Design the foot of a robot arm, which carries its first joint and lets in the supply lead. Origin on the axis at the underside; sizes in mm.
- Below: a plate with four M8 threads on a 170 circle at 45°, 10 deep, and 8 mm dowels at (±60, 10) standing 7 high. Screws are tightened from above.
- Above, at z = 92.7: the joint's toothed face, 122 across, 20 teeth with 30° flanks, the wide one toward +x; pilot 88. A clamp with a 30° groove holds it, under a band 14 wide and 151 across.
- A 9 mm lead comes in at plate level from +y, in a grommet 13 × 13. It rises through a 12 mm sealed gland at (0, −25), with two M3 screws on a 26 circle.
- An M4 earth screw at (−13, 13), reached from above.
- Tipping moment 620 N m; coolant splashes; 4,000 a year.

The joint is 151 mm across and the bolt circle 170, so the foot flares as a cone to 190 mm. It is turned and hollowed from a 6061-T6 billet.

The hollow widens toward the plate in three steps, 81, 85 and 88 mm in radius, which follow the cone. Bosses of 13 mm radius stay round the screws, and ribs 22 mm wide round the dowels. A 10 mm roof at z = 54 to 64 closes the joint off from below and takes gland and earth screw.

Vee-shaped recesses in the cone let screws and key in from above. The heads seat at z = 11, so M8 × 20 screws reach 9 mm into the plate. Tipping pulls on the worst screw with 620 × 0.18 / 0.0506 = 2.2 kN, against some 12 kN of preload at 20 N m.

One dowel hole is round and the other a slot, so the spacing of the two need not be exact.

The part in CadQuery (millimetres):

```python
"""Foot."""

import math
import cadquery as cq

SHOULDER_HEIGHT = 180.7
LEAD_IN = 0.5
SLIP = 0.015
PITCH = {3: 0.5, 4: 0.7, 5: 0.8, 6: 1, 8: 1.25, 16: 2}
CLEARANCE = {3: 3.4, 4: 4.5, 5: 5.5, 6: 6.6, 8: 8.5, 16: 17.5}
HEAD = {3: 5.5, 4: 7, 5: 8.5, 6: 10, 8: 13, 16: 24}
HEAD_PLAY = 0.5
NECK_ROOT = 1.5
FLANK = 30
RECESS_PAST = 0.5

# the large module's seam
LARGE_R, SEAM, BAND = 75.5, 88, 14
FLANGE_R, NECK_R, PILOT_R = 61, 57.5, 44
TEETH, TOOTH_W, KEY_TOOTH_W = 20, 5, 7

FOOT_R, FOOT_RIM, FOOT_BOLT_R, FOOT_BOLT, FOOT_DOWEL, DOWEL_DEPTH, DOWEL_SLOT = 95, 20, 85, 8, 8, 9, 10
FOOT_BOLT_SUNK = 9
DOWEL_AT = (60, 10)
FOOT_SEAM = SHOULDER_HEIGHT - SEAM
FOOT_HOLLOW_R, FOOT_ROOF, FOOT_ROOF_T, ROOF_BLEND = 46, 54, 10, 3
FOOT_LOBES, FOOT_BOSS_R, DOWEL_RIB, FOOT_LOBE_CORNER = ((88, 14), (85, 32), (81, FOOT_ROOF)), 13, 22, 11  # radius and depth of each step
RECESS_R, RECESS_AT, RECESS_HALF_ANGLE = 7.5, 85.7, 54
CABLE_NOTCH = (13, 13)
ROOF_HOLES = (40, 22)
ROOF_HOLE = (4, 5)
GLAND_AT = (0, -25)
GLAND_D = 12
GLAND_SCREW_R = 13
GLAND_ANGLE = 115
EARTH_AT, EARTH_SCREW, EARTH_SCREW_L, LUG_T = (-13, 13), 4, 6, 0.8


def sin(degrees):
    return math.sin(math.radians(degrees))


def cos(degrees):
    return math.cos(math.radians(degrees))


def tan(degrees):
    return math.tan(math.radians(degrees))


def circle_of(radius, count, phase=0):
    angles = [phase + 360 * k / count for k in range(count)]
    return [(radius * cos(a), radius * sin(a)) for a in angles]


def tap_depths(d, engaged):
    """Depth of the thread and of the drilled hole for a screw that goes in so far."""
    return round(engaged + 2 * PITCH[d], 1), round(engaged + 4 * PITCH[d], 1)


def turned_tools(points, z, profile):
    """A turned tool with a profile of (radius, z) at each of the points."""
    tool = cq.Workplane("XZ").polyline(profile).close().revolve(360, (0, 0), (0, 1)).val()
    return cq.Workplane("XY", origin=(0, 0, z)).pushPoints(points).eachpoint(lambda loc: tool.moved(loc))


def drill(points, z, d, depth, way=1, pointed=False):
    """Holes along z; way is 1 upward or -1 downward."""
    if not pointed:
        return cq.Workplane("XY", origin=(0, 0, z)).pushPoints(points).circle(d / 2).extrude(way * depth)
    point = d / 2 * tan(20)
    return turned_tools(points, z, [(0, 0), (d / 2, 0), (d / 2, way * depth), (0, way * (depth + point))])


def chamfer_mouths(points, z, d):
    return turned_tools(points, z, [(0, 0), (d / 2 + LEAD_IN, 0), (0, d / 2 + LEAD_IN)])


def tap(points, z, d, engaged, way=1):
    """The room that blind tapped holes take."""
    thread, depth = tap_depths(d, engaged)
    core = round(d - PITCH[d], 1) / 2
    profile = [(0, 0), (d / 2, 0), (d / 2, thread), (core, thread), (core, depth), (0, depth + core * tan(20))]
    return turned_tools(points, z, [(r, way * h) for r, h in profile])


def flank_foot():
    """How far from the seam the flank meets the neck."""
    return BAND / 2 - NECK_ROOT * (1 + tan(45 - FLANK / 2))


def flange_rim():
    return flank_foot() - (FLANGE_R - NECK_R) * tan(FLANK)


def tooth_widths():
    return [(360 * k / TEETH, TOOTH_W if k else KEY_TOOTH_W) for k in range(TEETH)]


def tooth_recess(width, length):
    """A vee along x with a round inner end; inside the recesses the seam's face is an unbroken ring."""
    half = width / 2 + SLIP
    root, edge, top = -half * tan(FLANK), half + 0.5, 0.5 * tan(FLANK)
    vee = cq.Workplane("YZ").polyline([(0, root), (edge, top), (-edge, top)]).close().extrude(length)
    end = cq.Workplane("YZ").polyline([(0, root), (edge, top), (0, top)]).close().revolve(180, (0, 0), (0, 1))
    return vee.union(end)


def foot_bolts():
    return circle_of(FOOT_BOLT_R, 4, 45)


def foot_dowels():
    return [(side * DOWEL_AT[0], DOWEL_AT[1]) for side in (1, -1)]


def gland_screws():
    return [(GLAND_AT[0] + x, GLAND_AT[1] + y) for x, y in circle_of(GLAND_SCREW_R, 2, GLAND_ANGLE)]


def foot_body():
    back = FOOT_SEAM - BAND / 2
    root_r, root_z = NECK_R + NECK_ROOT, back + NECK_ROOT
    roof = FOOT_ROOF + FOOT_ROOF_T
    return (
        cq.Workplane("XZ")
        .moveTo(FOOT_HOLLOW_R, 0)
        .lineTo(FOOT_R - LEAD_IN, 0)
        .lineTo(FOOT_R, LEAD_IN)
        .lineTo(FOOT_R, FOOT_RIM - 1)
        .lineTo(LARGE_R, back)
        # One radius joins the clamp groove's wall to its flank, since the arm's whole moment passes there.
        .lineTo(root_r, back)
        .threePointArc((NECK_R, root_z), (root_r - NECK_ROOT * sin(FLANK), root_z + NECK_ROOT * cos(FLANK)))
        .lineTo(FLANGE_R, FOOT_SEAM - flange_rim())
        .lineTo(FLANGE_R, FOOT_SEAM)
        .lineTo(PILOT_R + LEAD_IN, FOOT_SEAM)
        .lineTo(PILOT_R, FOOT_SEAM - LEAD_IN)
        .lineTo(PILOT_R, roof)
        .lineTo(0, roof)
        .lineTo(0, FOOT_ROOF)
        .lineTo(FOOT_HOLLOW_R, FOOT_ROOF)
        .close()
        .revolve(360, (0, 0), (0, 1))
    )


def foot_lobes(radius, depth):
    """One step of the hollow, scalloped round the bolts' bosses and the dowels' ribs."""
    sketch = (
        cq.Sketch()
        .circle(radius)
        .parray(FOOT_BOLT_R, 45, 360, 4)
        .circle(FOOT_BOSS_R, mode="s")
        .reset()
        .push([(2 * x, y) for x, y in foot_dowels()])
        .slot(2 * DOWEL_AT[0], DOWEL_RIB, mode="s")
        .reset()
        .clean()
        .vertices()
        .filter(lambda v: abs(math.hypot(v.X, v.Y) - radius) < 0.01)
        .fillet(FOOT_LOBE_CORNER)
        .reset()
    )
    return cq.Workplane("XY").placeSketch(sketch).extrude(depth)


def foot_vault():
    """The deepest step, blended into the roof."""
    return foot_lobes(*FOOT_LOBES[-1]).faces(">Z").edges().fillet(ROOF_BLEND)


def bolt_recess():
    """A vee with a round root, opening along x."""
    end = RECESS_AT - RECESS_R / sin(RECESS_HALF_ANGLE) + 30
    half = 30 * tan(RECESS_HALF_ANGLE)
    x, y = RECESS_AT - RECESS_R * sin(RECESS_HALF_ANGLE), RECESS_R * cos(RECESS_HALF_ANGLE)
    return (
        cq.Workplane("XY", origin=(0, 0, FOOT_RIM))
        .moveTo(end, half)
        .lineTo(x, y)
        .threePointArc((RECESS_AT - RECESS_R, 0), (x, -y))
        .lineTo(end, -half)
        .close()
        .extrude(FOOT_SEAM)
    )


def roof_holes():
    return [(x * ROOF_HOLES[0] / 2, y * ROOF_HOLES[1] / 2) for x, y in ((1, 1), (-1, 1), (-1, -1), (1, -1))]


part = foot_body()
for angle, width in tooth_widths():
    recess = tooth_recess(width, FLANGE_R - NECK_R + 2).translate((NECK_R - RECESS_PAST, 0, FOOT_SEAM))
    part = part.cut(recess.rotate((0, 0, 0), (0, 0, 1), angle))
for radius, depth in FOOT_LOBES[:-1]:
    part = part.cut(foot_lobes(radius, depth))
part = part.cut(foot_vault())
for angle in range(45, 360, 90):
    part = part.cut(bolt_recess().rotate((0, 0, 0), (0, 0, 1), angle))
part = part.cut(drill(foot_bolts(), 0, CLEARANCE[FOOT_BOLT], FOOT_RIM))
part = part.cut(drill(foot_bolts(), FOOT_RIM, HEAD[FOOT_BOLT] + HEAD_PLAY, FOOT_BOLT_SUNK, -1))
part = part.cut(drill(foot_dowels()[:1], 0, FOOT_DOWEL + 2 * SLIP, DOWEL_DEPTH))
part = part.cut(
    cq.Workplane("XY").pushPoints(foot_dowels()[1:]).slot2D(DOWEL_SLOT, FOOT_DOWEL + 2 * SLIP).extrude(DOWEL_DEPTH)
)
part = part.cut(chamfer_mouths(foot_bolts(), 0, CLEARANCE[FOOT_BOLT]))
part = (
    part.faces("<Z")
    .edges()
    .filter(lambda e: min(math.dist(e.Center().toTuple()[:2], p) for p in foot_dowels()) < DOWEL_SLOT / 2)
    .chamfer(LEAD_IN)
)
part = part.cut(
    cq.Workplane("XY")
    .box(CABLE_NOTCH[0], 20, CABLE_NOTCH[1], centered=(True, True, False))
    .translate((0, FOOT_R - 5, 0))
)
part = part.cut(drill([GLAND_AT], FOOT_ROOF, GLAND_D, FOOT_ROOF_T))
part = part.cut(tap(gland_screws(), FOOT_ROOF, 3, 4))
part = part.cut(drill(roof_holes(), FOOT_ROOF, *ROOF_HOLE, pointed=True))
part = part.cut(tap([EARTH_AT], FOOT_ROOF + FOOT_ROOF_T, EARTH_SCREW, EARTH_SCREW_L - LUG_T, -1))

result = part
```
